A grey pipette handle ends in a finger hook that is hollow and open at the top. The opening needs a lid in blue, the colour of the volume range, fitted by hand without glue; 20,000 a year. Take the centre of the hook's 14.5 mm outer radius as datum. The handle's axis lies 21.5 mm to one side, and toward it the top runs on as a flat falling at 5°. The opening reaches 10 mm toward the axis, where it is 13 mm wide, and 6 mm away from it, where it is 6.8 mm wide. A slot in its floor, 3.4 mm wide, runs from 0.7 to 2.5 mm on the far side. Its far edge has a ledge 0.8 mm deep, with its underside 10.4 mm above the datum. The finger's space begins at 9.4 mm. A moving cap sweeps 9.1 mm round the handle's axis. The lid carries no working load and is wiped with ethanol.

The lid is moulded in blue PP, which bends far enough for a small snap. It is 20.7 mm long and tapers from 16 to 7.6 mm in width, so it overlaps the opening all round. Its underside follows the hook's flat and radius. The top is crowned, 1.8 mm thick in the middle, at most 2.2 mm a little nearer the handle's axis, and thinner at the ends. It starts 10.3 mm from the handle's axis and so clears the cap.

A tongue 12.2 mm wide goes into the wide end of the opening and stops the lid shifting. An arm 3 mm wide and 1.05 mm thick reaches through the slot, and its barb catches 0.4 mm under the ledge. Bending the arm aside strains it by 1.5 × 1.05 × 0.4 / 4.15² = 3.7 %, which PP takes. The arm ends level with the finger's space, so nothing pokes the user.

The model, in build123d:

```python
"""Hook insert. x runs up the handle's axis and y from it toward the hook; the brief's datum is at x 209, y 21.5."""

from build123d import *

DRAFT = 0.6
HANDLE_TOP_X = 225
HOOK_AT, HOOK_R, TOP_TILT = (209, 21.5), 14.5, 5
INSERT_ARC, INSERT_PLAN = [(223.6, 10.3), (225.2, 21.5), (220.4, 31.8)], [(10.3, 8), (31, 3.8)]
POCKET_PLAN, CATCH_X, CATCH_Y = [(11.5, 6.5), (27.5, 3.4)], 219.4, 24


def outline(points, plane=Plane.XY):
    clockwise = sum((b[0] - a[0]) * (b[1] + a[1]) for a, b in zip(points, [*points[1:], points[0]])) > 0
    with BuildSketch(plane) as sketch:
        Polygon(*(points[::-1] if clockwise else points), align=None)
    return sketch.sketch


def mirrored(points):
    """A half outline and its mirror image across the first axis."""
    return [*points, *((u, -v) for u, v in reversed(points))]


def drafted(plane, points, deep, taper=DRAFT, both=False, mode=Mode.ADD):
    """Extrudes an outline from a plane, with draft; both: to each side of a parting."""
    with BuildPart() as prism:
        extrude(outline(points), deep, taper=taper)
        if both:
            mirror(about=Plane.XY)
    return add(plane.location * prism.part, mode=mode)


def block(plane, u0, u1, high, deep, v=0, **words):
    """A rectangular pad or pocket from u0 to u1."""
    drafted(plane, [(u0, v - high / 2), (u1, v - high / 2), (u1, v + high / 2), (u0, v + high / 2)], deep, **words)


def pad(plane, u, v, wide, high, deep, **words):
    """The same, about its middle."""
    block(plane, u - wide / 2, u + wide / 2, high, deep, v, **words)


def endwise(x):
    return Plane((x, 0, 0), x_dir=(0, 1, 0), z_dir=(-1, 0, 0))


CUT, KEEP = Mode.SUBTRACT, Mode.INTERSECT


def under_top():
    """All that lies under the handle's top, which slopes and then curls over into the hook."""
    with BuildPart() as under:
        with BuildSketch():
            with BuildLine():
                curl = CenterArc(HOOK_AT, HOOK_R, -TOP_TILT, 90 + TOP_TILT)
                slope = PolarLine(curl @ 0, 55, -90 - TOP_TILT)
                Polyline(slope @ 1, (0, (slope @ 1).Y), (0, (curl @ 1).Y), curl @ 1)
            make_face()
        extrude(amount=30, both=True)
    return under.part


top = endwise(HANDLE_TOP_X + 3)
with BuildPart() as insert:
    with BuildSketch():
        with BuildLine():
            ThreePointArc(*INSERT_ARC)
            Polyline(INSERT_ARC[2], (HOOK_AT[0], INSERT_ARC[2][1]), (HOOK_AT[0], INSERT_ARC[0][1]), INSERT_ARC[0])
        make_face()
    revolve(axis=Axis((HOOK_AT[0] - 55, 0, 0), (0, 1, 0)))
    with BuildSketch(top):
        Polygon(*mirrored(INSERT_PLAN), align=None)
        fillet(vertices(), 2.5)
    extrude(amount=12, mode=KEEP)
    add(under_top(), mode=CUT)
    # A tongue and a barbed arm hold it in the hook
    y, wide = POCKET_PLAN[0]
    pad(top.offset(5), y + 0.75, 0, 1.2, 2 * wide - 0.8, 3, taper=1)
    arm = [(CATCH_X + 4.5, -0.1), (CATCH_X - 0.05, -0.1), (CATCH_X - 0.05, 0.4), (CATCH_X - 0.3, 0.4), (CATCH_X - 1, -0.3), (CATCH_X - 1, -1.1), (CATCH_X + 4.5, -1.15)]
    extrude(outline([(x, CATCH_Y + y) for x, y in arm]), 1.5, both=True)

result = insert.part
```
